Two of these lie stacked in a pool robot, one with a 180 µm nylon mesh, the other with 100 µm. Each frame holds its mesh flat and is lifted out for rinsing.

Datum: the robot's centre, at the seat. The frame's edge runs 8.55 mm inside a smooth closed line through (148, 0), (147.5, 62), (133, 116), (93, 157), (56, 171), (0, 174), mirrored to four quarters. Wheel wells cut in: 51.2 mm wide from y = ±123.4, and 53.2 mm wide from x = ±103.4, with 8.5 mm corners.

Ribs below carry the edge, 8 mm inward; two fins 24 mm long carry x = ±39. The stack is 9 mm high. Above it a sealing rib bears 1.3 to 2.9 mm from the edge, and short stops stand at (±40, 0), (0, ±29) and (0, ±105).

Water flows upward, with up to 0.003 MPa across a clogged mesh. 100,000 a year.

The two frames can be identical, since only the mesh differs: each is 4.5 mm high, and one mould makes both. I use PP, which takes up hardly any water, and a hot die can sink nylon weave into it. The mesh goes on after the frame has cooled, so that shrinkage doesn't slacken it.

The rim is 4 mm wide, which gives the sealing rib above a full seat. An oval ring round the middle, about 84 × 62 mm outside, passes over the two fins and under four of the stops. Spokes 3.3 mm wide run from it to the wells and split the rest into four lobes, so no pane of mesh is left to span the whole frame.

The mesh lies in a rebate 0.3 mm deep in the underside, 1.2 mm in from the edge. Water comes from below, so suction presses the mesh onto the frame and doesn't peel it off.

CAD program (build123d, mm):

```python
"""Filter frame. The mesh is welded into a rebate of its underside, so suction presses it on.
The seat is at z = 41."""

import math
from functools import cache
from build123d import *

DRAFT = 1
SEAM = [(148, 0), (147.9, 32), (147.5, 62), (144.5, 91), (133, 116), (114, 139), (93, 157), (75, 167), (56, 171), (29, 173), (0, 174)]
WELL_Z, WELL_ROOF, END_WELL, SIDE_WELL = 45, 2.5, (46, 126), (48, 106)  # wells: width, inner wall
SCREEN_Z, SCREEN_INSET, FRAME_H, FRAME_W, MESH_T, EYE = 41, 8.55, 4.5, 4, 0.3, (40, 29)


def around(quarter):
    """The points of a whole ring from those of its quarter."""
    half = [Vector(p) for p in quarter] + [Vector(-p.X, p.Y, p.Z) for p in map(Vector, quarter[-2::-1])]
    return half + [Vector(p.X, -p.Y, p.Z) for p in half[-2:0:-1]]


def closed_curve(quarter):
    points = around(quarter)
    return Edge.make_spline(points, periodic=True, parameters=[k / len(points) for k in range(len(points) + 1)]).geom_adaptor()


def spans(quarter):
    """A smooth closed line through a ring's points, as one edge from each point of SEAM to the next."""
    curve, count, steps = closed_curve(quarter), 4 * (len(SEAM) - 1), (len(quarter) - 1) // (len(SEAM) - 1)
    stations = [[(span + k / steps) / count for k in range(steps + 1)] for span in range(count)]
    return [Edge.make_spline([Vector(curve.Value(t)) for t in ts], [Vector(curve.DN(t, 1)) for t in (ts[0], ts[-1])], parameters=ts, scale=False) for ts in stations]


def ring(quarter):
    return Wire(spans(quarter))


def headings(quarter):
    """The way that a ring runs at each of its points."""
    points = around(quarter)
    return [(points[k + 1] - points[k - 1]) * 8 - (points[k + 2] - points[k - 2]) for k in range(len(quarter))]


def moved(quarter, out=0.0, up=0.0, z=None):
    """A ring moved outward and up, or laid at the height z; each is one size, or one for each point."""
    each = lambda v: v if isinstance(v, list) else [v] * len(quarter)
    return [Vector(p.X, p.Y, (p.Z if h is None else h) + u) + Vector(t.Y, -t.X).normalized() * o
            for p, t, o, u, h in zip(map(Vector, quarter), headings(quarter), each(out), each(up), each(z))]


def patch(edges):
    """A face from the first edge to the last, drawn toward those between."""
    if len(edges) == 2:
        return Face.make_surface_from_curves(*edges)
    return Face.make_bezier_surface([[Vector(pole) for pole in edge.geom_adaptor().BSpline().Poles()] for edge in edges])


def band(*runs):
    """Faces over each run of rings, and straight on to the first ring of the next run."""
    links = [[run[-1], after[0]] for run, after in zip(runs, runs[1:]) if run[-1] is not after[0]]
    return [patch(edges) for run in (*runs, *links) if len(run) > 1 for edges in zip(*map(spans, run))]


def lofted(*quarters):
    """A solid between two level rings."""
    return Solid(Shell([Face(ring(quarters[0])), *band(quarters), Face(ring(quarters[-1]))]))


def drawn(face, z0, z1, draft=DRAFT, on=Plane.XY):
    """A flat outline drawn out from z0 to z1, and narrowing on the way."""
    face = Pos(Z=z0) * face.faces()[0]
    if face.normal_at().Z * (z1 - z0) < 0:
        face = -face
    way = Vector(0, 0, z1 - z0)
    return on.location * (Solid.extrude_taper(face, way, draft) if draft else Solid.extrude(face, way))


def pad(x, y, z0, z1, w, l, r=0.0, draft=DRAFT, turn=0, on=Plane.XY):
    """A block, rib or pocket, w by l at z0, with corners of radius r; oblong if r is half its width."""
    with BuildSketch() as sketch:
        with Locations((x, y)):
            if r >= min(w, l) / 2:
                SlotOverall(max(w, l), min(w, l), rotation=turn + 90 * (l > w))
            elif r:
                RectangleRounded(w, l, r, rotation=turn)
            else:
                Rectangle(w, l, rotation=turn)
    return drawn(sketch.sketch, z0, z1, draft, on)


ENDS = [Location(), Rot(Z=180)]  # rear, then front; right, then left


def twice(*solids):
    return [end * solid for end in ENDS for solid in solids]


def wells(grow=0.0, z0=0, z1=WELL_Z):
    """The four wheel wells, open downward and outward."""
    shrink = 2 * (z0 - WELL_Z) * math.tan(math.radians(DRAFT)) - 2 * grow
    return twice(pad(0, END_WELL[1] + 40, z0, z1, END_WELL[0] - shrink, 80 - shrink, 6 + grow), pad(SIDE_WELL[1] + 40, 0, z0, z1, 80 - shrink, SIDE_WELL[0] - shrink, 6 + grow))


def screen_line(inset, z):
    """A ring so far inside the frame's edge, at the height z."""
    return moved(SEAM, -SCREEN_INSET - inset, z=z)


def screen_area(inset, z0, z1, lean):
    """The screens' outline, notched round the wheel wells."""
    lean *= z1 - z0
    notches = [Pos(Z=z0 + z1) * well.mirror(Plane.XY) if lean > 0 else well for well in wells(WELL_ROOF + 0.35 + inset, z0 - 1, z1 + 1)]
    return lofted(screen_line(inset, z0), screen_line(inset + lean, z1)).cut(*notches)


def make_mesh():
    with BuildPart() as mesh:
        add(drawn(screen_area(1.2, SCREEN_Z, SCREEN_Z + 1, 0).faces().sort_by(Axis.Z)[0].moved(Pos(Z=-SCREEN_Z)), SCREEN_Z, SCREEN_Z + MESH_T, 0))
    return mesh.part


@cache
def screen_blank():
    """Four lobes round an oval eye."""
    z0, z1, lean = SCREEN_Z, SCREEN_Z + FRAME_H, math.tan(math.radians(DRAFT))
    eye = lambda grow, way: Solid.make_loft([Wire([Edge.make_ellipse(EYE[0] + g, EYE[1] + g, Plane.XY.offset(z))]) for z, g in ((z0 - 2, grow), (z1 + 2, grow + way * 0.15))])
    with BuildPart() as panes:
        add(screen_area(FRAME_W, z0 - 1, z1 + 1, -lean))
        add([eye(FRAME_W / 2, -1), pad(0, 0, z0 - 2, z1 + 2, 320, FRAME_W - 0.6), pad(0, 0, z0 - 2, z1 + 2, FRAME_W - 0.6, 360)], mode=Mode.SUBTRACT)
        add(eye(-FRAME_W / 2 + 0.4, 1))
    with BuildPart() as frame:
        add(screen_area(0, z0, z1, lean))
        add(panes.part, mode=Mode.SUBTRACT)
    return frame.part


with BuildPart() as frame:
    add(screen_blank())
    add(make_mesh(), mode=Mode.SUBTRACT)

result = frame.part
```
